- Two isolated output windings for a toroidal transformer, each 12.5 V unloaded and 41.7 A, at most 3.5 A/mm². The core gives 0.657 V a turn. Users may parallel them, so the turns must be equal.
- Wound on an insulated ring, radii 45.8 and 93.7 mm from the axis, about 59 mm high at the hole. Leave a hole of at least 75 mm.
- Eight solder barrels, 3.1 mm bore and 6 mm deep for each wire, stand on the wall at radius 96.6 mm; those beyond 90° lean 17° round the ring. 0 V ends: 107.6°, 104.1°, 84.8° and 81.4°, 2 mm below mid-height. 12 V ends: 102.9°, 99.4°, 78° and 74.6°, 15 mm below.
- A flat mains sleeve, 10.4 mm wide and 3.8 mm thick, occupies the wall near 110°; the primary's two ends take up the 20 mm below it. A barrier of 0.3 mm tape covers both and runs round the ring's section, from 100° to 124° on the outer wall and from 94° to 121° in the hole.
- Our winder takes a coil's outline only as one closed body.
- 5,000 sets a year.

12.5 / 0.657 gives 19 turns. Four barrels per output mean two wires each; at 2.8 mm they give 12.3 mm² and 3.4 A/mm². All four wires are wound in one pass, which makes the turns equal.

In the hole they lie mostly at 3.3 mm pitch, just over the 2.9 mm enamelled wire, so one layer is enough. Outside they form groups of four, 17° apart, and no wire crosses another. The groups leave 64° of the wall for barrels and sleeve; besides the wire ends, only the first turn passes there, lifted by 0.4 mm.

Bends on the ring are 3.4 mm inside, over one wire diameter. The hand-bent tails at the 0 V ends have two. The last 7 mm is bare and tinned: 6 mm for the barrel and 1 mm outside it.

Thin webs and filled air between the wires close the outline for the winder; they are no copper.

The model, in CadQuery:

```python
"""Secondaries."""

from math import cos, radians, sin, tan
import cadquery as cq

core_od = 179
core_id = 103
core_h = 50
cap_wall = 1.2
cap_room = 2.15  # play, wall and draft at the rim
seam_t = 0.15
seam_ri, seam_ro = core_id / 2 - cap_room - seam_t, core_od / 2 + cap_room + seam_t
build_in, build_out, primary_corner = 3, 1.5, 3
web_h = 0.5  # height of the thin webs round both walls, at mid-height; they close the outline across the free sector
primary_ri, primary_ro, primary_top = seam_ri - build_in, seam_ro + build_out, core_h / 2 + cap_wall + build_in
insulation = 0.4
barrier = 0.3
layer = 3
tape = 0.15
lift = 0.4  # the first and last secondary turn ride over the barrier
over_wires = insulation + layer
secondary_turns = 19
secondary_wire = 2.8
secondaries = 2
strands = 2
in_hand, enamelled = secondaries * strands, 2.9
first_group, turn_pitch, fan, skew = 134, 17, 2.4, 2.5  # degrees; fan: from wire to wire on the outer wall; skew: across the top
wire_ends = [(5, 8, 95.6, -20, 86.8, 87, 59), (6, 7, 98.2, -23.3, 88.7, 98, 63.3),  # SEC2
             (1, 4, 123, -20, 123, 121.5, 68), (2, 3, 125.2, -23.3, 125.2, 125.8, 76)]  # SEC1
tail_bend = 2.5 * enamelled  # two diameters inside
room_in, room_out, wound_in, wound_out, web_t = 2.7, 0.8, (121, 93), (130.4, 66.6), 0.1
lead_r = 96.6
exit_z = 25
lean = 0.18  # degrees round the ring for each mm down: SEC1's leads and the mains sleeve lie aslant
start_z, finish_z = -2, -15  # the 0 V and 12 V splices are staggered
output_leads = [  # angle at the shoulder, lean, splice_z
    (102.7, lean, start_z), (99.2, lean, start_z),  # SEC1_0V, black
    (95.7, lean, finish_z), (92.2, lean, finish_z),  # SEC1_12V, red
    (84.8, 0, start_z), (81.4, 0, start_z),  # SEC2_0V, yellow
    (78, 0, finish_z), (74.6, 0, finish_z)]  # SEC2_12V, white
stripped = 7
sleeve_angle = 108.2
foot_z = 4
flat_w = 10.4
flat_t = 3.8
flat_l = 22
pocket_l = 20
swell = 2.45
label_r = primary_ro + over_wires + tape


def polar(r, angle, z=0):
    return cq.Vector(r * cos(radians(angle)), r * sin(radians(angle)), z)


def on_wall(angle, slant, z, r=lead_r):
    """The point at height z on a line that runs down the outer wall from the shoulder at angle."""
    return polar(r, angle + slant * (exit_z - z), z)


def along_wall(angle, slant, z, r=lead_r):
    """A plane at that point, whose z runs up the line and whose y points away from the ring."""
    place, way = on_wall(angle, slant, z, r), on_wall(angle, slant, z + 1, r) - on_wall(angle, slant, z - 1, r)
    return cq.Plane(place, cq.Vector(place.x, place.y, 0).cross(way), way)


def face_z(r, off=0):
    """Height of the ring's sloping face at radius r, off outside the primary."""
    return primary_top - (build_in - build_out) * (r - primary_ri) / (primary_ro - primary_ri) + off


def wire(points, bends, d):
    """A round wire along the points, bent at each inner point to its radius."""
    edges, here = [], points[0]
    for before, corner, after, bend in zip(points, points[1:], points[2:], bends):
        back, on = (before - corner).normalized(), (after - corner).normalized()
        half = back.getAngle(on) / 2
        reach = bend / tan(half)
        begin, end = corner + back * reach, corner + on * reach
        middle = corner + (back + on).normalized() * (bend / sin(half) - bend)
        edges += [cq.Edge.makeLine(here, begin), cq.Edge.makeThreePointArc(begin, middle, end)]
        here = end
    edges.append(cq.Edge.makeLine(here, points[-1]))
    path = cq.Wire.assembleEdges(edges)
    return (cq.Workplane(cq.Plane(points[0], None, points[1] - points[0]))
            .circle(d / 2).sweep(path, transition="transformed"))


def secondary_wire_run(k):
    """One wire: from its 0 V splice down and back up the outer wall, over the top, down the hole,
    slanting underneath to the next group, and so on to its 12 V splice. Both its ends are bare."""
    first, last, back_angle, back_z, first_outside, first_inside, last_inside = wire_ends[k]
    start_angle, start_lean, _ = output_leads[first - 1]
    finish_angle, finish_lean, _ = output_leads[last - 1]
    place = k - (in_hand - 1) / 2
    groups = [first_group + turn * turn_pitch for turn in range(secondary_turns - 1)]
    outside = [first_outside, *(group + place * fan for group in groups)]
    inside = [first_inside, *(group + skew + place * turn_pitch / in_hand for group in groups[:-1]), last_inside]
    corners = [on_wall(start_angle, start_lean, back_z), polar(lead_r, back_angle, back_z)]
    for turn in range(secondary_turns):
        off = insulation + layer / 2 + (lift if turn in (0, len(groups)) else 0)
        ri, ro = primary_ri - off, primary_ro + off
        corners += [polar(ro, outside[turn], face_z(ro, off)), polar(ri, inside[turn], face_z(ri, off)), polar(ri, inside[turn], -face_z(ri, off)),
                    polar(ro, outside[turn + 1], -face_z(ro, off)) if turn < len(groups) else on_wall(finish_angle, finish_lean, -face_z(ro, off))]
    bends = [tail_bend] * 2 + [primary_corner + insulation + layer / 2] * (len(corners) - 2)
    tips = [(splices[n - 1], (corner - splices[n - 1]).normalized()) for n, corner in ((first, corners[0]), (last, corners[-1]))]
    ends = [splice + way * stripped for splice, way in tips]
    run = wire([ends[0], *corners, ends[1]], bends, enamelled)
    for splice, way in tips:
        run = run.union(cq.Workplane(cq.Plane(splice, None, way)).circle(secondary_wire / 2).extrude(stripped))
    return run


def pocket(off, length):
    """The room of the sleeve's flat foot and of the primary's ends, grown by off."""
    outline = (cq.Sketch().push([(0, -flat_t / 3)]).rect(flat_w + 2 * off, 5 * flat_t / 3 + 2 * off)
               .reset().vertices().fillet(flat_t / 2 + off))
    return foot.workplane(offset=-pocket_l - off).placeSketch(outline).extrude(pocket_l + off + length)


foot = (cq.Workplane(along_wall(sleeve_angle, lean, foot_z + flat_l / 2, primary_ro + insulation + flat_t / 2))
        .workplane(offset=-flat_l / 2))
splices = [on_wall(angle, slant, z) for angle, slant, z in output_leads]

ri, ro = primary_ri - insulation, primary_ro + insulation
inner_web = (cq.Workplane("XY", origin=(0, 0, -web_h / 2))
             .circle(ri - barrier).circle(ri - barrier - web_t).extrude(web_h))
coil = (
    cq.Workplane("XY").cylinder(web_h, ro + barrier + web_t)
    .union(pocket(barrier + web_t, flat_l))
    .intersect(cq.Workplane("XY").cylinder(web_h, label_r + swell))
    .cut(pocket(barrier, flat_l))
    .cut(cq.Workplane("XY").cylinder(2 * core_h, ro + barrier))
    .union(inner_web)
)
for r, room, h, (begin, end) in ((ri - layer / 2, layer, web_h, wound_in),
                                 (ri - room_in / 2, room_in, 2 * (face_z(ri) - primary_corner), wound_in),
                                 (ro + room_out / 2, room_out, 2 * (face_z(ro) - primary_corner), wound_out)):
    coil = coil.union(
        cq.Workplane("XZ").moveTo(r, 0).rect(room, h)
        .revolve((end - begin) % 360, (0, 0, 0), (0, 1, 0))
        .rotate((0, 0, 0), (0, 0, 1), begin)
    )
wires = cq.Workplane("XY").newObject([secondary_wire_run(k).val() for k in range(in_hand)])

result = coil.union(wires)
```
